At the front of a robot's arm a welded portal carries the links that lift a heavy tool head. This part is one of its two uprights.

- Datum: the underside of the arm's floor. The arm is a 3 mm steel channel, 228 mm wide outside, and ends against the uprights' rear faces. The uprights are flush with its sides.
- A cross bar, 25 mm high and 40 mm deep, joins their tops, with its upper face 133 mm above the datum.
- A sill, 40 mm deep, joins them from 53 mm below to 7 mm above. Their inner faces are 148 mm apart.
- Two solid steel bosses, 13.8 mm in diameter, pass through each upright from side to side, 55 and 87 mm above the datum.
- Worst load on each: 4.7 kN rearward, 39 mm below the datum.
- 200 a year.

The widths leave 40 mm for each upright, and the bar and sill are 40 mm deep, so 40 mm square tube meets every neighbour flush. It is S235 with a 2 mm wall, sawn, drilled and welded into the portal.

The top is mitred at 32°, the angle at which a 40 mm upright meets a 25 mm bar. The joint closes both tubes at the top, while the open foot drains. The foot ends 3 mm below the sill, which gives the fillet weld a ledge.

Two 14 mm holes go through both side walls for the bosses. These are welded in, so screws clamp solid metal and cannot crush the tube.

Below the arm's floor the upright is a short cantilever: 4,700 × 39 = 183 N·m. With a section modulus of about 3,600 mm³ that is some 50 MPa.

The part in OpenSCAD (millimetres):

```openscad
// Wrist post: the upright, with Z up from its foot, 56 mm below the underside of the arm's floor, and +X towards the arm's outside.
//
// POST_LOW, PORTAL_TOP and EAR_SCREW_Z (the bosses) are heights above the ground; the underside of the arm's floor lies at 339.

$fn = 96;
eps = 0.01;

WALL = 2;  // of the square tubes
POST = 40;
POST_LOW = 283;
PORTAL_TOP = 472;
BAR_H = 25;
POST_MITRE = atan2(BAR_H, POST);
EAR_SCREW_Z = [394, 426];
POST_BOSS_D = 14;

module rounded_rectangle(w, h, r) {
    offset(r = r)
        square([w - 2 * r, h - 2 * r], center = true);
}

// Rectangular tube along Z, with its top end mitred across w.
module tube(w, h, wall, length, end = 0) {
    difference() {
        linear_extrude(length + w / 2)
            difference() {
                rounded_rectangle(w, h, 1.5 * wall);
                rounded_rectangle(w - 2 * wall, h - 2 * wall, 0.5 * wall);
            }
        translate([0, 0, length])
            rotate([0, -end, 0])
                translate([-w, -h, 0])
                    cube([2 * w, 2 * h, 2 * w]);
    }
}

difference() {
    tube(POST, POST, WALL, PORTAL_TOP - BAR_H / 2 - POST_LOW, end = POST_MITRE);
    for (z = EAR_SCREW_Z)
        translate([0, 0, z - POST_LOW])
            rotate([0, 90, 0])
                cylinder(d = POST_BOSS_D, h = POST + 2 * eps, center = true);
}
```
